- Job: carries light from two status lamps, red and green, to a crescent-shaped slot in the top cover of a floor-cleaning robot.
- Datum: heights from the floor; radii and angles from the robot's upright axis, 0 degrees at the front.
- Slot: symmetrical, ending at 25 degrees to each side. Inner radius and width are 133.9 and 3.36 mm at 0 degrees, 132.4 and 3.06 at 8, 129.1 and 2.26 at 16, and 126.1 and 1.16 at 25.
- The cover is about 2.5 mm thick. Its flat top, at 80 mm, ends at about the slot's inner edge; from there it slopes down outward, to 79.1 mm at the slot's outer edge in front.
- The lamps are on a board whose upper face is at 66.6 mm, in front of the axis at radius 135.4.
- Between board and cover the light passes an opening 28 mm wide and 5 mm deep in the deck, centred on that radius.
- Indoor use; fingers and cleaning cloths touch it.
- 200,000 a year.

The lamps sit about 10 mm below the slot, so a flat lens alone would catch little of their light. One piece does both jobs: a crescent that fills the slot and a tang that reaches down to the lamps.

The crescent is 3 mm thick, with 0.08 mm of gap all round, and its level top is at 79.9 mm, just under the cover's flat and up to 0.8 mm proud of the slope outside it. The tang follows the crescent to its tips and is as wide where they meet: 3.2 mm in front and 1 mm at the tips. It ends at 68.5 mm, 1.9 mm above the board.

In clear polycarbonate, light that enters the tang's flat end runs within about 39 degrees of upright, so it leaves through the top instead of turning along the crescent. A tang only 16 mm wide would light about 21 mm of the 107 mm from tip to tip, and the ends would stay dark. The lamps must form a row for the same reason. On the 11.4 mm from the tang's end to the top, a lamp's light spreads by 9 mm to each side, so nine pairs of red and green, 13 mm apart, cover the 117 mm along the crescent and overlap. The top face is moulded matt, so that they blend into one band.

The guide needs two changes beside it. The deck's designer is asked for an opening with the crescent's outline, 1 mm larger all round, because the tang doesn't pass the 28 x 5 mm one. The board's designer is asked for the nine pairs, under the middle of the tang's width. The board ends 40 mm to each side and the outermost pairs stand at 48 mm, so it needs an ear 12 mm long at each end, clear of the cover's screws.

Polycarbonate passes light and is tough, which matters at the crescent's tips, where it is only 1 mm wide. It is injection moulded. The crescent's sides are straight, to keep the gap even, and the tang tapers by 0.6 degrees so that it releases. The piece is glued into the cover.

The part in CadQuery (millimetres):

```python
"""Light guide."""

import math
import cadquery as cq

DRAFT = 0.6
FASCIA_Z = 80
CRESCENT = [(0, 134, 3.2), (8, 132.5, 2.9), (16, 129.2, 2.1), (25, 126.2, 1.0)]  # angle, inner radius, width
TANG_Z = (68.5, 76.9)  # its end over the lamps, and where it meets the crescent


def polar(r, angle, at=(0, 0)):
    """The point at r from at; the angle counts from the front toward the left."""
    return at[0] + r * math.sin(math.radians(angle)), at[1] - r * math.cos(math.radians(angle))


def crescent(z, gap=0):
    rows = [(s * a * (1 + gap / 50), r, w) for s, half in ((-1, CRESCENT[:0:-1]), (1, CRESCENT)) for a, r, w in half]
    inner, outer = [polar(r - gap, a) for a, r, w in rows], [polar(r + w + gap, a) for a, r, w in rows]
    return (
        cq.Workplane("XY", origin=(0, 0, z))
        .spline(outer)
        .lineTo(*inner[-1])
        .spline(inner[::-1])
        .close()
        .val()
    )


# The tang widens by its draft up to the crescent, whose sides are straight; the top face is moulded matt
foot, neck = TANG_Z
lean = (neck - foot) * math.tan(math.radians(DRAFT))
sections = [crescent(z, gap) for z, gap in ((foot, -lean), (neck, 0), (FASCIA_Z - 0.1, 0))]

result = cq.Workplane(obj=cq.Solid.makeLoft(sections, True))
```
